This gear tilts a robot's hand and is also one of the hand's two pivots. Datum: the tilt axis and the hand's side face, outward positive.
- Hand: bore 56 H7, eight M12 threads, 20 deep and open to the hand's inside, on a 76 mm circle, and an 8 mm locating pin at 41 mm radius, midway between two threads and 12 mm proud.
- Bearing 100 × 140 × 20, from 7 to 27 mm.
- Lip seal 120 × 140, from 27.5 to 35 mm; beyond it is oil.
- Driving pinion: 16 teeth, module 2.5, shift +0.3, at 110 mm centres, teeth from 35 to 73 mm; the ratio is 4.5.
- Another gear turns from 73 mm outward and comes within 37 mm of the axis.
- Gear room: 190 mm across.

Torque is 650 N m rated and 1,500 N m peak, reversing. Teeth cannot be ground here. 1,500 a year.

Making pivot and gear in one piece saves a joint in the hand's main load path. Cut from bar, about half of an 18 kg blank would become chips, so at this volume the 16MnCr5 blank is forged. It is then turned, hobbed and case hardened, and its seats are ground.

The gear has 72 teeth with shift −0.3, 34 mm wide and 183.5 mm over the tips. That leaves 3 mm in the room. Behind the teeth follow a 120 mm track for the seal, a 100 mm bearing seat and a 55.94 mm spigot for the hand's bore.

Eight M12 screws pass through, set in sealant, as their holes lead from the oil into the hand. At some 60 kN each they hold 8 · 60 · 0.12 · 0.038 = 2.2 kN m by friction. Their heads sit in counterbores 17 mm deep, because the next gear runs 2 mm above this one. The pin's hole is reamed before hardening, so it is held only to H8.

CAD program (CadQuery, mm):

```python
"""Axis 5 wheel. Z is the tilt axis, outward positive; the hand's side face lies at z = 67."""

import math
import cadquery as cq

LEAD = 0.5  # lead-in of shaft ends
SLIP = 0.06
CLEAR = {12: 13.5}
SINK = {12: 20}
POINT = math.tan(math.radians(20)) / 2  # a drill's point, in diameters
DOWEL = (8, 24)
PILOT_H = 6
WRIST_DOWEL_R = 41

SET_PLAY = 0.01
WHEEL_5 = (2.5, 72, -0.3, SET_PLAY)  # module, teeth, shift, backlash off each tooth

B61920 = (100, 140, 20)  # bore, od, width
TILT_SEAL = (120, 140, 7.5)
TILT_HALF = 67
PRONG_OUT = 94
TRUNNION_PCD, TRUNNION_PILOT = 76, 56


def stepped(start, steps, lead=LEAD):
    """The outside of a turned profile from steps (diameter, end) of growing size, with a lead-in on each outer corner."""
    points = []
    for d, end in steps:
        points += [(d / 2 - lead, start), (d / 2, start + lead), (d / 2, end)]
        start = end
    r, end = points.pop()
    return points + [(r, end - lead), (r - lead, end)]


def tip_d(gear):
    m, z, x, _ = gear
    return m * (z + 2 + 2 * x)


def flank(gear):
    """(radius, half angle of the tooth) from root to tip of a 20 degree involute."""
    m, z, x, backlash = gear
    angle = math.radians(20)
    base, root, tip = m * z / 2 * math.cos(angle), tip_d(gear) / 2 - 2.25 * m, tip_d(gear) / 2
    half = (math.pi / 2 + 2 * x * math.tan(angle) - backlash / m) / z + math.tan(angle) - angle
    radii = [root + (tip + 0.05 - root) * k / 5 for k in range(6)]
    return [(r, half - math.tan(a) + a) for r in radii for a in [math.acos(min(base / r, 1))]]


def polar_point(r, angle):
    return (r * math.cos(angle), r * math.sin(angle))


def teeth(gear, start, end):
    """The gaps of a spur gear about Z; a tooth stands on +X."""
    module, count = gear[:2]
    step = math.tau / count
    right = [polar_point(r, half) for r, half in flank(gear)]
    left = [polar_point(r, step - half) for r, half in flank(gear)]
    over = polar_point(tip_d(gear) / 2 + module, step / 2)
    gap = (
        cq.Workplane("XY", origin=(0, 0, start))
        .spline(right)
        .lineTo(*over)
        .lineTo(*left[-1])
        .spline(left[-2::-1], includeCurrent=True)
        .close()
        .extrude(end - start)
        .val()
    )
    return cq.Workplane("XY").polarArray(0, 0, 360, count).eachpoint(lambda loc: gap.moved(loc))


WHEEL_5_SPAN = (104, 138)
WHEEL_5_GRIP = 54
TRUNNION = [(TRUNNION_PILOT - SLIP, TILT_HALF), (B61920[0], PRONG_OUT)]

# turned blank
start, top = TILT_HALF - PILOT_H, WHEEL_5_SPAN[1]
outside = stepped(start, [*TRUNNION, (TILT_SEAL[0], WHEEL_5_SPAN[0]), (tip_d(WHEEL_5), top)])
blank = (
    cq.Workplane("XZ")
    .polyline([(0, start), *outside, (0, top)])
    .close()
    .revolve(360, (0, 0, 0), (0, 1, 0))
)

# counterbored clearance holes for the trunnion screws
thick = top - TILT_HALF
wheel = (
    blank.faces(">Z")
    .workplane(origin=(0, 0, top))
    .polarArray(TRUNNION_PCD / 2, 22.5, 360, 8)
    .cboreHole(CLEAR[12], SINK[12], thick - WHEEL_5_GRIP, thick)
)

# reamed dowel hole, with its pilot drilled deeper
d, depth = DOWEL[0], DOWEL[1] / 2 + 1
core, deep = d - 0.3, depth + 2
dowel_hole = (
    cq.Workplane("XZ", origin=(WRIST_DOWEL_R, 0, TILT_HALF))
    .polyline([(0, 0), (d / 2, 0), (d / 2, depth), (core / 2, depth), (core / 2, deep), (0, deep + POINT * core)])
    .close()
    .revolve(360, (0, 0, 0), (0, 1, 0))
)

result = wheel.cut(dowel_hole).cut(teeth(WHEEL_5, *WHEEL_5_SPAN))
```
